An oil-filled cam chamber in an indexing table is open at the bottom and needs a closure. The unit is bolted down on a flat plate, so nothing may stand proud of its underside. Datum: the table's axis, with y across the chamber.

1. Chamber opening: 172 × 89 mm, centred at y −66.
2. Recess around it: 199 × 118 mm, corners 10.5 mm, centred at y −65.5, 5.5 mm deep.
3. Sixteen M4 threads in the recess: x ±21, ±56 and ±90 at y −117 and −14.5; x ±92.5 at y −86 and −46.
4. A 1 mm gasket lies between, pressed to 0.88 mm.
5. A 35 mm cable bore on the table's axis stays clear.
6. Vented chamber, 0.6 litres of gear oil, no pressure. 400 a year.

With no pressure behind it, the cover only has to stay flat between screws that are at most 42 mm apart. A 4 mm plate of S235 does that. It is laser cut, since the outline is flat and 400 a year don't pay for a punch, and then zinc plated.

Gasket and plate take 0.88 + 4 = 4.88 mm of the 5.5 mm recess, so the cover lies 0.62 mm inside the underside. The screws must not stand proud either, so all sixteen holes are countersunk to 9 mm. The countersink uses 2.25 mm of the thickness.

The outline is 198 × 117 mm, which leaves 0.5 mm all round. One long edge has a round notch of 17.5 mm radius for the cable bore. There the sealing land narrows to 4 mm, midway between two screws that are 42 mm apart. Elsewhere it is 13 mm or more wide. The screw holes leave as little as 4.25 mm of that toward the chamber, but there the screws press directly. So the notch is the place to watch for leaks.

CAD program (FreeCAD, mm):

```python
"""Base cover."""

import FreeCAD as App
import Part
from FreeCAD import Vector

BORE = 35
CAM_Y = -66
LID_X = 99
LID_Y = (-124, -7)
LID_T = 4
LID_CORNER = 10
SCREWS = {4: (0.7, 4.5, 7, 8), 5: (0.8, 5.5, 8.5, 10), 6: (1, 6.6, 10, 11), 8: (1.25, 9, 13, 15), 10: (1.5, 11, 16, 18)}
COUNTERSINK = {4: 9, 5: 11.2}

LID_HOLES = [(x, y) for x in (-90, -56, -21, 21, 56, 90) for y in (-117, -14.5)] + [(x, CAM_Y + y) for x in (-92.5, 92.5) for y in (-20, 20)]


def lid_outline():
    outline = Part.makeBox(2 * LID_X, LID_Y[1] - LID_Y[0], LID_T, Vector(-LID_X, LID_Y[0], 0))
    corners = [e for e in outline.Edges if e.BoundBox.ZLength > LID_T / 2]
    return outline.makeFillet(LID_CORNER, corners)


lid = lid_outline().cut(Part.makeCylinder(BORE / 2, LID_T))

holes = [Part.makeCylinder(SCREWS[4][1] / 2, LID_T, Vector(x, y, 0)) for x, y in LID_HOLES]
lid = lid.cut(holes)

# 90 degree countersinks, open at the underside
sink = COUNTERSINK[4] / 2
countersinks = [Part.makeCone(sink, 0, sink, Vector(x, y, 0)) for x, y in LID_HOLES]
lid = lid.cut(countersinks)

result = lid.removeSplitter()
Part.show(result)
```
